A bought wind sensor of 1 kg clamps over the top 44 mm of a 1 inch pipe (33.4 mm), and a notch 4.1 mm wide in its foot gives its direction. Below it stands a sealed housing of 70 mm with a compass inside. Design what joins them, so that the two can't turn against each other and the sensor can be changed with the housing closed. The housing's mouth is 56 mm for 19 mm, then 51 mm down to 44 mm. Four M4 screws enter from the side, 10 mm below the rim, at 45°, 135°, 225° and 315°. The boards hang on M3 spacers at 18 mm radius, at 0° and 195°. The sensor's lead ends at an M12 x 1.5 connector with a 17 mm hexagon. Its propeller, 90 mm in radius, turns 150 mm above its foot and must clear instruments that rise 160 mm above the rim. Allow 100 N sideways; sea air; six a year.

Any joint between sensor and compass could slip, so pipe and housing cap are one piece, turned from aluminium 6061-T6 and anodised. With the boards' two threads at 0° and 195°, a 48 mm board put on half a turn round sits 4.7 mm off centre, and the housing's 50 mm bore won't pass over it. Turned over, a board still fits, and the compass would then read wrong: mark its upper face. A 4 mm pin, 138 mm up, enters the sensor's notch.

The pipe ends 180 mm above the rim. That puts the propeller's axis at 286 mm and its lowest tip 36 mm over the other instruments. It is solid above the flange: 100 N at 260 mm gives 7 MPa.

The spigot has a 55.8 mm step for the side screws, then a narrower part with two O-rings, which therefore pass the screw holes untouched.

The flange is 26 mm thick to take the connector from the side. A flat milled 2 mm deep seats its hexagon, and a 10.5 mm passage leads the wires down the middle.

The part in build123d (millimetres):

```python
"""Wind stub. It is its housing's cap too, so nothing can turn between the sensor's index pin and the compass."""

import math
from build123d import *

UP = (Align.CENTER, Align.CENTER, Align.MIN)
DOWN = (Align.CENTER, Align.CENTER, Align.MAX)
PITCH = {3: 0.5, 4: 0.7, 5: 0.8, 6: 1, 8: 1.25, 10: 1.5, 12: 1.75, 16: 2, 20: 2.5, 24: 3}
FINE = 1.5  # pitch of the connector and instrument threads
PORT_THREAD, PORT_DEPTH = 12, 16  # M12 x 1.5 bulkhead connectors
GROOVE = {4: (3.2, 5.4, (10, 20)), 2.5: (2, 3.4, (8, 15))}
SEAL_PLAY = 0.2
LEAD_IN = 1
HOUSING_D = 70
HOUSING_SEAT_D = 51
HOUSING_STEP = (56, 18)  # wider mouth for the cap's screws, so that the O-rings pass their holes untouched
HOUSING_SPIGOT = 40
HOUSING_SCREW_ANGLES = (45, 135, 225, 315)
HOUSING_SCREW_AT = 10
CONVERTER_HOLE_R = 18
CONVERTER_HOLE_ANGLES = (0, 195)  # half a turn round, a board sits off centre and the housing won't close; turned over, it still fits
STUB_D, STUB_TOP = 33.4, 180  # 1 inch pipe size, for the wind sensor
STUB_FLANGE_T, STUB_ROOT, STUB_PORT_ANGLE, STUB_PORT_R = 26, 2, 90, 33  # the sensor plugs in at a flat on the flange's back
INDEX_D = 4
INDEX_HOLE = 5
INDEX_ANGLE = 180
WIND_SOCKET = 44


def polar(r, angle, z=0):
    return Vector(r * math.cos(math.radians(angle)), r * math.sin(math.radians(angle)), z)


def bore(d, depth):
    """A plain hole down from each current location."""
    Cylinder(d / 2, depth, align=DOWN, mode=Mode.SUBTRACT)


def tapped(size, depth, pitch=None):
    """A blind thread down from each current location; the drill runs on for three pitches."""
    pitch = pitch or PITCH[size]
    bore(size, depth)
    bore(size - pitch, depth + 3 * pitch)


def radial(r, angle, z):
    """A place on a tube's wall, with z pointing outward and x round the tube."""
    return Location(Plane(polar(r, angle, z), x_dir=polar(1, angle + 90), z_dir=polar(1, angle)))


def turned(profile):
    """A round piece from its half section (radius, z)."""
    with BuildPart() as part:
        with BuildSketch(Plane.XZ):
            Polygon(*profile, align=None)
        revolve(axis=Axis.Z)
    return part.part


def sealing_spigot(seat, length, cord):
    """Half section of a spigot under z = 0 with two O-ring grooves, from its tip to the shoulder."""
    depth, width, middles = GROOVE[cord]
    r, root = (seat - SEAL_PLAY) / 2, seat / 2 - depth
    points = [(r - LEAD_IN, -length), (r, LEAD_IN - length)]
    for z in reversed(middles):
        points += [(r, -z - width / 2), (root, -z - width / 2), (root, -z + width / 2), (r, -z + width / 2)]
    return points + [(r, 0)]


def cap_profile(d, t, seat, length, cord, inner=0, step=None):
    """Half section of a cap whose shoulder lies on z = 0; a step (size, length) may lie between the shoulder and the seals."""
    drop = step[1] if step else 0
    spigot = [(r, z - drop) for r, z in sealing_spigot(seat, length - drop, cord)]
    if step:
        r = (step[0] - SEAL_PLAY) / 2
        spigot += [(r - LEAD_IN, -drop), (r, LEAD_IN - drop), (r, 0)]
    return [(inner, -length), *spigot, (d / 2, 0), (d / 2, t - LEAD_IN), (d / 2 - LEAD_IN, t), (inner, t)]


def port(through):
    """A connector's thread down from each current location, with the way for its wires."""
    bore(PORT_THREAD, PORT_DEPTH)
    bore(PORT_THREAD - FINE, through)


CONVERTER_HOLES = [polar(CONVERTER_HOLE_R, a) for a in CONVERTER_HOLE_ANGLES]
CAP_STEP_R = (HOUSING_STEP[0] - SEAL_PLAY) / 2
M4_THREAD, M3_THREAD = 11, 8
STUB_HOLE, STUB_PORT_Z = PORT_THREAD - FINE, STUB_FLANGE_T / 2
STUB_HOLE_TOP = STUB_PORT_Z + STUB_HOLE / 2 + 2
WIND_STUB = [*cap_profile(HOUSING_D, STUB_FLANGE_T, HOUSING_SEAT_D, HOUSING_SPIGOT, 2.5, STUB_HOLE / 2, HOUSING_STEP)[:-1],
             (STUB_D / 2 + STUB_ROOT, STUB_FLANGE_T), (STUB_D / 2, STUB_FLANGE_T + STUB_ROOT), (STUB_D / 2, STUB_TOP - LEAD_IN), (STUB_D / 2 - LEAD_IN, STUB_TOP),
             (0, STUB_TOP), (0, STUB_HOLE_TOP), (STUB_HOLE / 2, STUB_HOLE_TOP)]
INDEX_Z = STUB_TOP - WIND_SOCKET + INDEX_D / 2


def converter_cap(profile):
    """A turned cap, tapped for the housing's screws and the boards' spacers."""
    with BuildPart() as cap:
        add(turned(profile))
        with Locations(*[radial(CAP_STEP_R, a, -HOUSING_SCREW_AT) for a in HOUSING_SCREW_ANGLES]):
            tapped(4, M4_THREAD)
        with Locations(*[Pos(p - (0, 0, HOUSING_SPIGOT)) * Rot(180, 0, 0) for p in CONVERTER_HOLES]):
            tapped(3, M3_THREAD)
    return cap.part


with BuildPart() as stub:
    add(converter_cap(WIND_STUB))
    with Locations(radial(STUB_PORT_R, STUB_PORT_ANGLE, STUB_PORT_Z)):
        Box(HOUSING_D, STUB_FLANGE_T, HOUSING_D, align=UP, mode=Mode.SUBTRACT)
        port(STUB_PORT_R)
    with Locations(radial(STUB_D / 2, INDEX_ANGLE, INDEX_Z)):
        bore(INDEX_D, INDEX_HOLE)
        with Locations((0, 0, -INDEX_HOLE)):  # the drill's point
            Cone(0, INDEX_D / 2, 0.3 * INDEX_D, align=DOWN, mode=Mode.SUBTRACT)

result = stub.part
```
